- Left wall of a crockery cupboard that also carries an open appliance bay above it.
- Datum: inner face, front edge (y = 0), foot (z = 0).
- Below: a 22 mm base. On top, at z = 759: the bay's side panel, 15 mm thick and 360 deep, which the buyer sets on and locks.
- Inside: an 18 mm deck, centred on z = 750; a 9 mm back panel, centred on y = 349.5, whose edge reaches almost 6 mm into this wall.
- Three bought hinge plates, each with two 3.5 mm screws 32 apart, at y = 37 and centred on z = 56, 256 and 666. They carry a door of about 4 kg, 388 wide.
- Three shelves on bought pins (5 mm shank, 8 mm deep) at y = 37 and 309, near z = 180, 404 and 596, with some choice of height.
- Load: about 250 N down, with the door; up to 25 N on a pin.
- Steam and wiping. 3,000 a year.

This wall is mostly a carrier for fittings, so I choose 15 mm plywood: the hinge screws' 12 mm pilots leave 3 mm of wood, and the edges still take screws and dowels. It is sawn 358 mm deep for 1 mm edging at front and rear. The ends stay bare, as they butt against other boards.

Each shelf pin gets three holes, 32 mm apart, which gives the choice of height. The highest and lowest still miss the hinge plates.

The back's groove is 9.5 mm wide, 6 deep, and runs the full length, so the back can slide in from the foot.

Three countersunk holes from outside take the deck's screws, with two dowels beside them. The foot has three screw pilots 29 mm deep and two dowel holes. The head has two dowel holes and two pilots for cam bolts, at y = 23 and 311, so the bay drops over the bolts and locks from inside.

The part in FreeCAD (millimetres):

```python
"""Left lower side. The inner face lies on x = 0."""

import FreeCAD as App
import Part
from FreeCAD import Vector

board_t, rail_t, plate_t = 15, 18, 22  # sides and fronts; deck and rear rails; top and base
band_t = 1
depth = 360
caster_h = 62
lower_h = 759
lower_z = caster_h + plate_t
upper_z = lower_z + lower_h
deck_z = upper_z - rail_t / 2
back_t = 9
back_y = 349.5
groove_depth = 6
groove_w = back_t + 0.5
dowel_d = 6
dowel_face = 12
dowel_edge = 19
bolt_thread = 11
bolt_pilot = 3.5
screw_d, screw_pilot, screw_clear = 4, 3, 4.5  # countersunk carcass screws
base_screw_l = 50
pan_pilot = 2.5
pan_depth = 12
deck_screw_y = (35, 163, 323)
foot_cam_y = (23, 311)
base_screw_y, base_dowel_y = (60, 172, 284), (92, 252)
deck_dowel_y = (67, 291)
foot_dowel_y = (87, 215)
pin_d = 5
pin_depth = 8
pin_grid = 32
pin_y = (37, 309)
pin_z = (180, 404, 596)
hinge_z = (140, 340, 750)
mount_y = 37
mount_screws = 32

middle, deck_at = -board_t / 2, deck_z - lower_z

# drilling directions
inward = Vector(-1, 0, 0)
outward = Vector(1, 0, 0)
up = Vector(0, 0, 1)
down = Vector(0, 0, -1)

groove = Part.makeBox(
    groove_depth, groove_w, lower_h, Vector(-groove_depth, back_y - groove_w / 2, 0)
)

holes = []
for y in pin_y:
    for z in pin_z:
        for n in (-1, 0, 1):
            holes.append(Part.makeCylinder(pin_d / 2, pin_depth, Vector(0, y, z + n * pin_grid), inward))
for y in deck_dowel_y:
    holes.append(Part.makeCylinder(dowel_d / 2, dowel_face, Vector(0, y, deck_at), inward))
for y in deck_screw_y:
    head = Vector(-board_t, y, deck_at)
    holes.append(Part.makeCylinder(screw_clear / 2, board_t, head, outward))
    holes.append(Part.makeCone(screw_d, 0, screw_d, head, outward))
for y in base_dowel_y:
    holes.append(Part.makeCylinder(dowel_d / 2, dowel_edge, Vector(middle, y, 0), up))
for y in base_screw_y:
    holes.append(Part.makeCylinder(screw_pilot / 2, base_screw_l - plate_t + 1, Vector(middle, y, 0), up))
for y in foot_dowel_y:
    holes.append(Part.makeCylinder(dowel_d / 2, dowel_face, Vector(middle, y, lower_h), down))
for y in foot_cam_y:
    holes.append(Part.makeCylinder(bolt_pilot / 2, bolt_thread + 1, Vector(middle, y, lower_h), down))
for z in hinge_z:
    for dz in (-mount_screws / 2, mount_screws / 2):
        holes.append(Part.makeCylinder(pan_pilot / 2, pan_depth, Vector(0, mount_y, z + dz - lower_z), inward))

side = Part.makeBox(board_t, depth - 2 * band_t, lower_h, Vector(-board_t, band_t, 0))
side = side.cut(groove).cut(holes)

result = side
Part.show(result)
```
